The moving rod of a bed actuator pushes 6000 N, 7700 N if the bed jams, and pulls 4000 N. Fully out, it is the slimmest outer part of a column 878 mm long from the rear pin to the rod's front.

Take its rear end as x = 0. There it seats on the flange of a plastic nut, whose M20x1 male thread reaches in to x = 32. At x = 402 it seats under the collar of an end piece with an M20x1 male thread 8 mm long. Inside, along its whole travel, pass a 14 mm screw and the 18.4 mm washer on its tip.

Outside it slides through a bush bored 22.24 and an O-ring of 22 × 2. It is in sight, gets wiped with disinfectant and must not rust. Plan for 100,000 a year.

The washer needs a bore above 18.4 mm and the bush sets the outside at 22, so the rod is a tube, 22 × 1.5. That leaves the washer 0.3 mm all round. Cold-drawn 304, bought polished, is smooth enough for the O-ring and needs no plating that could wear through. The work left is facing to 402 mm, chamfering and tapping.

Both ends are tapped M20x1, 34 deep at the rear and 10 at the front, which is 2 mm more than each neighbour needs. At the thread 1 mm of wall is left: 66 mm², or 117 MPa at 7700 N. The weakest section is the front face, where the push passes to the end piece and the chamfer leaves 0.7 mm: 46 mm², or 169 MPa. Even annealed 304 yields only at about 205 MPa.

Against buckling, this section over the whole 878 mm would carry π² × 193,000 × 5100 / 878² = 12.6 kN, 1.6 times the jam load. The outer edges have 0.3 mm chamfers, so they do not cut the O-ring at assembly.

CAD program (OpenSCAD, mm):

```openscad
// Rod along Z: the brief's x is z here, with the rear end at z = 0. Names in _X count from the rear face of the actuator's housing.

$fn = 96;

BEARING_X = 68;
BEARING_W = 11;
WASHER_T = 3.5;
SHOULDER_X = BEARING_X + BEARING_W + WASHER_T;
OVERRUN = 4; // from each end of the nut's free run to its steel stop
CAM_FLOOR = 3;
CAM_TEETH_L = 4;
CAM_X = SHOULDER_X + OVERRUN;
TUBE_X = CAM_X + CAM_FLOOR;
ROD_D = 22;
ROD_TIP_X = 506;
ROD_END_COLLAR = 2;
ROD_WALL = 1.5;
ROD_THREAD_D = 20;
ROD_END_THREAD_L = 8;
NUT_THREAD_L = 36;
NUT_FLANGE_L = 8.5;
NUT_POCKET_L = 4.5;
NUT_X = TUBE_X + CAM_TEETH_L;
NUT_L = NUT_POCKET_L + NUT_THREAD_L;
ROD_X = NUT_X + NUT_FLANGE_L;
ROD_FRONT_X = ROD_TIP_X - ROD_END_COLLAR;
ROD_L = ROD_FRONT_X - ROD_X;
ROD_REAR_TAP = NUT_L - NUT_FLANGE_L + 2;
ROD_FRONT_TAP = ROD_END_THREAD_L + 2;
CHAMFER = 0.3;
eps = 0.01;

// Solid bar with both ends chamfered.
module bar(d, l, c) {
    rotate_extrude()
        polygon([
            [0, 0], [d / 2 - c, 0], [d / 2, c],
            [d / 2, l - c], [d / 2 - c, l], [0, l]
        ]);
}

module rod() {
    difference() {
        bar(ROD_D, ROD_L, CHAMFER);

        // bore
        translate([0, 0, -eps])
            cylinder(d = ROD_D - 2 * ROD_WALL, h = ROD_L + 2 * eps);

        // rear and front taps
        translate([0, 0, -eps])
            cylinder(d = ROD_THREAD_D, h = ROD_REAR_TAP + eps);
        translate([0, 0, ROD_L - ROD_FRONT_TAP])
            cylinder(d = ROD_THREAD_D, h = ROD_FRONT_TAP + eps);
    }
}

rod();
```
